Ten a year are needed of the plate that closes a search rover's bay from below, against dust and drips, and carries its boards and battery. From its centre, x across, y rearward, in mm: walls 6 thick have inner faces at x ±94 and slots 24.4 × 6.4 at y 0 and ±100. Sloping trays end the room at y ±152.9.

M3 posts: 46 × 53 about (−3, 88); 56 × 96 about (59, 94); (−35.9, 58.2), (−84.1, 59.5), (−84.1, 134.4), (−35.9, 140.7). M2.5 posts: 58 × 86 about (−56, −100); y-pairs 32 apart about (74.5, −102.7), (53.5, −102.7), (−83, −16), (64, −62); an x-pair 16 apart about (8, −52).

An 870 g pack, 115 × 70, lies central under 16 wide straps at x ±28, between stops screwed at (±63, ±6.5). Air enters through a filter, 53.2 × 20, at (64, −134.6), under a hood screwed at (39.5, −93) and (88.5, −93). Hood and stops take 2.9 mm thread-forming screws from below.

Everything here is a hole pattern in a flat plate, so I laser cut it from 6 mm extruded acrylic, which fills the 6.4 mm wall slots with 0.4 mm of play. Cast sheet can come too thick for them. Acrylic also insulates, should a board's wire come loose.

The plate is 187.6 × 305 mm, just short of the walls and the sloping trays. Three tabs a side, 24 mm wide and 0.8 mm chamfered, reach through the walls. Closed slots hold them both up and down.

Apart from its strap slots, the plate has one opening, the window under the filter, 49.2 × 16 mm. That leaves a 2 mm ledge all round for the foam to lie on, and the foam can be pulled out downward. Four strap slots, 18 × 4.4 mm, lie at the pack's long sides, so each strap passes under the plate and ties the pack to it. M3 holes are 3.4 mm, as are those for the 2.9 mm screws, and M2.5 holes 2.8 mm.

The model, in build123d:

```python
"""Floor. Closed under the pack and the boards; its one window lies under the filter and the sensor hood."""

from build123d import *

PLAY = 0.2  # between the plate and each wall
M3_CLEAR = 3.4
M25_CLEAR = 2.8
PILOT_BOSS = 7
TAB_LEAD_IN = 0.8
SHEET = 6
BODY_W = 200
INNER_W = BODY_W - 2 * SHEET
FREE_W = INNER_W - 2 * PLAY  # the trays alone space the walls; the plate lies between them with play
FLOOR_L = 305
FLOOR_TAB, FLOOR_TAB_PITCH, FLOOR_TABS = 24, 100, 3
STRAP_X = 28
STRAP_SLOT = (18, 4.4)
PACK_PLAY = 0.5
PACK_STOP_SCREWS = (5, 13)
HOOD_AT, HOOD, HOOD_WALL = (64, -93), (56, 106, 28), 1.4
HOOD_ROOM = (HOOD[0] - 2 * HOOD_WALL, HOOD[1] - 2 * HOOD_WALL, HOOD[2] - HOOD_WALL)
FILTER = (HOOD_ROOM[0], 20, 10)
FILTER_LEDGE = 2
FILTER_Y = (FILTER[1] - HOOD_ROOM[1]) / 2  # along the hood, as are the next
MODULES_Y = -9.7
INTAKE_Y = 31
COMPUTER_AT = (-50, -97)
COMPUTER_HOLES = [(x, y) for x in (-46, 40) for y in (-23, 35)]  # 86 x 58
CONTROLLER_AT = (-60, 95)
CONTROLLER_HOLES = [(-36.8, -24.1), (-35.5, 24.1), (39.4, 24.1), (45.7, -24.1)]
CONVERTER_AT = (-3, 88)
CONVERTER_HOLES = (46, 53)
POWER_AT = (59, 94)
POWER_HOLES = (56, 96)
MODULE, MODULE_PITCH = (20, 40), 32  # air, humidity and satellite modules
AIR_AT, HUMIDITY_AT = [(HOOD_AT[0] + s * (MODULE[0] + 1) / 2, HOOD_AT[1] + MODULES_Y) for s in (1, -1)]  # first in the stream
GAS_AT = (HOOD_AT[0], HOOD_AT[1] + INTAKE_Y)
SATELLITE_AT = (-83, -16)
IMU_AT = (8, -52)
IMU_PITCH = 16
PACK = (115, 70, 40)  # twelve 18650 cells, 3S4P
SIDES = (-1, 1)


def grid(pitch, centre=(0, 0)):
    return [(centre[0] + i * pitch[0] / 2, centre[1] + j * pitch[1] / 2) for i in SIDES for j in SIDES]


def quarter_turned(points, centre):
    return [(centre[0] - y, centre[1] + x) for x, y in points]


M3_POSTS = [*quarter_turned(CONTROLLER_HOLES, CONTROLLER_AT), *grid(CONVERTER_HOLES, CONVERTER_AT), *grid(POWER_HOLES, POWER_AT)]
M25_POSTS = quarter_turned(COMPUTER_HOLES, COMPUTER_AT)
MODULE_POSTS = [*[(x, y + s * MODULE_PITCH / 2) for x, y in (AIR_AT, HUMIDITY_AT, SATELLITE_AT, GAS_AT) for s in SIDES],
                *[(IMU_AT[0] + s * IMU_PITCH / 2, IMU_AT[1]) for s in SIDES]]
HOOD_BOSSES = [(s * (HOOD[0] - PILOT_BOSS) / 2, 0) for s in SIDES]
HOOD_SCREWS = [(HOOD_AT[0] + x, HOOD_AT[1] + y) for x, y in HOOD_BOSSES]
PACK_STOP_X = PACK[0] / 2 + PACK_PLAY
PACK_SCREWS = grid((2 * (PACK_STOP_X + PACK_STOP_SCREWS[0]), PACK_STOP_SCREWS[1]))

with BuildPart() as floor:
    with BuildSketch() as outline:
        Rectangle(FREE_W, FLOOR_L)
        with GridLocations(0, FLOOR_TAB_PITCH, 1, FLOOR_TABS):
            Rectangle(BODY_W, FLOOR_TAB)
        chamfer(outline.vertices().filter_by(lambda v: abs(v.X) > INNER_W / 2), TAB_LEAD_IN)
        with Locations((HOOD_AT[0], HOOD_AT[1] + FILTER_Y)):
            RectangleRounded(FILTER[0] - 2 * FILTER_LEDGE, FILTER[1] - 2 * FILTER_LEDGE, SHEET / 2, mode=Mode.SUBTRACT)
        with GridLocations(2 * STRAP_X, PACK[1] + STRAP_SLOT[1], 2, 2):
            RectangleRounded(*STRAP_SLOT, 1, mode=Mode.SUBTRACT)
    extrude(amount=SHEET)
    for places, d in ((M3_POSTS + HOOD_SCREWS + PACK_SCREWS, M3_CLEAR), (M25_POSTS + MODULE_POSTS, M25_CLEAR)):
        with Locations((0, 0, SHEET)), Locations(*places):
            Hole(d / 2)

result = floor.part
```
